Under a robot's base, a 48 mm cable bundle hangs in a wide bend and twists as the robot turns. It mustn't rub on the floor, so we need something beneath it.

Measure from the floor and from the robot's vertical axis. The base is an open cavity, 736 mm across at the bottom, with six ribs. Their undersides lie 12 mm above the floor, and each has an M5 thread, evenly spaced on a 470 mm circle. The bundle's lowest point is 18 mm above the floor. Everything, screw heads included, has to stay clear of the floor. The load is a few kilograms of cable. The place is hosed down, and water must not collect. We build 300 robots a year with one each.

A flat disc is enough: the load is only cable weight, and six ribs support it. I laser-cut it from 2 mm galvanised sheet, which needs no painting.

Screwed under the ribs, its top lies at 12 mm, 6 mm below the bundle, and its underside at 10 mm. M5 cap heads are 5 mm high, so they end 5 mm above the floor.

The diameter is 550 mm. That leaves 40 mm of sheet outside the screw circle and a ring about 90 mm wide open to the cavity wall, where water runs off between the ribs. A 20 mm hole in the middle drains what lands on the plate. The six screw holes are 5.5 mm.

The part in CadQuery (millimetres):

```python
"""Bottom plate. It keeps the harness off the floor, and water drains through it.
It is drawn with its underside at z = 0, which lies 10 mm above the floor."""

import cadquery as cq

RIB_COUNT, RIB_ANGLE = 6, 30
BOTTOM_T = 2

result = (
    cq.Workplane("XY")
    .circle(275)
    .circle(20 / 2)
    .polarArray(470 / 2, RIB_ANGLE, 360, RIB_COUNT)
    .circle(5.5 / 2)
    .extrude(BOTTOM_T)
)
```
